A plastic cam has to be driven by a steel hub without its fastening going slack over the years. I need the piece between them.

Datum: hub axis, at the hub's shoulder. The shoulder is 10 mm in diameter. In front of it stands a nose, 8 mm in diameter and 1.7 mm long, with two flats 6 mm apart. An M4 screw in the nose's end pulls on a 12 mm washer. The cam's boss ends level with the shoulder, is 26 mm in diameter, and has four pilot holes for 2.9 mm tapping screws (heads 5.5 mm) on a 9 mm radius, 90° apart. A recess of 28 mm diameter surrounds it all.

The peak torque is 0.6 N m in both directions. Pool water. 30 a year.

A screw that clamps plastic loses its tension as the plastic creeps. This flange therefore sits between the hub's shoulder and the washer, all steel, and the cam only hangs on it.

It must be thicker than the 1.7 mm nose, or the washer would land on the nose and clamp nothing. At 2 mm it stands 0.3 mm proud. The hole copies the nose with 0.2 mm of play, 8.2 mm round and 6.2 mm over the flats. With that play, friction carries the torque and not the flats, so the M4 screw must be tight. At 1.5 N m it pulls with about 1500 / (0.2 × 4) = 1900 N, and with a friction coefficient of 0.15 at a radius of 4 mm the shoulder holds 1900 × 0.15 × 4 = 1100 N mm, against the peak of 600. If it ever slips, the flats catch the flange about 2° to either side of the middle.

The outside is 26 mm, like the boss, and leaves 2.4 mm of metal outside the four 3.2 mm holes. Their screws share the peak torque at 600 / (4 × 9) = 17 N each, and their heads clear the washer by 0.25 mm.

Being flat, it is laser-cut from 316 sheet, which stands chlorinated water, and tumbled to take off the burr.

CAD program (CadQuery, mm):

```python
"""Cam flange."""

import cadquery as cq

LARGE_CLEAR = 3.2
HUB_NOSE_D = 8
HUB_NOSE_AF = 6
FLANGE_D = 26
FLANGE_T = 2
FLANGE_SCREW_R = 9

socket = (
    cq.Workplane("XY")
    .circle((HUB_NOSE_D + 0.2) / 2)
    .extrude(FLANGE_T)
    .intersect(
        cq.Workplane("XY")
        .rect(HUB_NOSE_AF + 0.2, 2 * HUB_NOSE_D)
        .extrude(FLANGE_T)
    )
)

flange = (
    cq.Workplane("XY")
    .circle(FLANGE_D / 2)
    .extrude(FLANGE_T)
    .cut(socket)
    .polarArray(FLANGE_SCREW_R, 0, 360, 4)
    .circle(LARGE_CLEAR / 2)
    .cutThruAll()
)

result = flange
```
